Design the fixed internal gear of a planetary joint drive for a running robot; 900 are needed each year. Heights are from the drive's output face.

- Three planet pinions roll in it: 12 teeth, module 1, 25° pressure angle, profile shift 0.2, centres on a 27 mm radius. The ratio needs 66 teeth here.
- It sits in an aluminium housing with an 87 mm bore that ends at 24 mm, where a turning plate begins.
- The housing has three radial holes for 5 mm dowels at 0, 120 and 240°, at height 18 mm. The dowels reach 6.3 mm inside the bore.
- It must also hold the output bearing's outer ring endwise. That ring is 86 mm outside and 78 mm inside, with its rear face at 11 mm.
- A turning flange, 74 mm across, ends at 12 mm.
- Peak load: 344 N m, or 3.5 kN at each pinion. Greased, with shocks from running.

Small teeth under 3.5 kN each need a hard surface over a tough core, so the ring is 16MnCr5, case-hardened. It is turned, and the 66 teeth are broached straight through. The outside is ground after hardening to 86.94 mm, for a bonded fit in the 87 mm bore.

The dowels carry the torque: 344 / 0.0435 = 7.9 kN, or 2.6 kN each, which is 134 MPa in a 5 mm pin. Their holes are 7 mm deep and stop 2 mm short of the tooth roots.

The toothed body runs from 12.3 to 23.7 mm, clear of the flange and of the plate. Outside 81 mm diameter a rim reaches forward to 11 mm and bears on the bearing's outer ring, so no separate clamp ring is needed.

The wall behind the teeth is 9 mm thick, to give the dowels depth. Between them, 33 blind holes of 4.2 mm take out about 32 g.

The model, in CadQuery:

```python
"""Large ring gear. Pinned in the housing; its front rim holds the crossed roller bearing against the lip."""

import math
import cadquery as cq

BOND = 0.06
LEAD_IN = 0.4
LIP = 3
END_PLAY = 0.3
PRESSURE_ANGLE = 25
SHIFT = 0.2
PLANETS = (0, 120, 240)

# Bearings are bore, outside, width.
d = 107
roller = (70, 86, 8)
module = 1
ring_teeth = 66
pinion_room = 12
dowel = 5
ring_pin = 16

ring_d = roller[1] + 1
roller_end = LIP + roller[2]
flange_end = roller_end + 1
plate_z = flange_end + pinion_room
pin_z = flange_end + pinion_room / 2


def polar(r, angle):
    return r * math.cos(math.radians(angle)), r * math.sin(math.radians(angle))


def backlash(module):
    """Taken off every tooth; it also covers what the quench distorts, as the teeth are not ground"""
    return round(max(0.06 * module, 0.04), 3)


def tooth_flank(module, teeth, shift):
    """Radius and half angle from root to tip of the gap in a ring gear."""
    pressure, pitch_r = math.radians(PRESSURE_ANGLE), module * teeth / 2
    base, involute = pitch_r * math.cos(pressure), lambda a: math.tan(a) - a
    root, tip = (pitch_r + module * (shift + k) for k in (-0.8, 1.25))
    thickness = module * (math.pi / 2 + 2 * shift * math.tan(pressure)) + backlash(module)
    radii = [root, root + 0.45 * (tip - root), tip]
    return [(r, math.degrees(thickness / 2 / pitch_r + involute(pressure) - involute(math.acos(base / r)))) for r in radii]


def gear(module, teeth, shift):
    flank, step = tooth_flank(module, teeth, shift), 360 / teeth
    profile = cq.Workplane("XY")
    for k in range(teeth):
        rising, falling = ([polar(r, k * step + way * half) for r, half in flank] for way in (-1, 1))
        profile = profile.lineTo(*rising[0]) if k else profile.moveTo(*rising[0])
        profile = (
            profile.threePointArc(rising[1], rising[2])
            .lineTo(*falling[2])
            .threePointArc(falling[1], falling[0])
        )
    return profile.close()


outside, rim, start, end = ring_d - BOND, roller[1] - 5, flange_end + END_PLAY, plate_z - END_PLAY

ring = (
    cq.Workplane("XZ")
    .moveTo(0, start)
    .lineTo(rim / 2 - 0.5, start)
    .tangentArcPoint((rim / 2, start - 0.5), relative=False)
    .lineTo(rim / 2, roller_end)
    .lineTo(outside / 2 - LEAD_IN, roller_end)
    .lineTo(outside / 2, roller_end + LEAD_IN)
    .lineTo(outside / 2, end - LEAD_IN)
    .lineTo(outside / 2 - LEAD_IN, end)
    .lineTo(0, end)
    .close()
    .revolve(360, (0, 0, 0), (0, 1, 0))
    .cut(gear(module, ring_teeth, SHIFT).extrude(plate_z))
)

pin_hole = (
    cq.Workplane("YZ", origin=(ring_d / 2, 0, pin_z))
    .circle((dowel + 0.1) / 2)
    .extrude(-(ring_pin - (d - ring_d) / 2 + 1))
)
for angle in PLANETS:
    ring = ring.cut(pin_hole.rotate((0, 0, 0), (0, 0, 1), angle))

# for lightness
ring = (
    ring.faces(">Z")
    .workplane(origin=(0, 0, end))
    .pushPoints([polar(40, angle) for angle in range(0, 360, 10) if angle not in PLANETS])
    .hole(4.2, end - start - 2.4)
)

result = ring
```
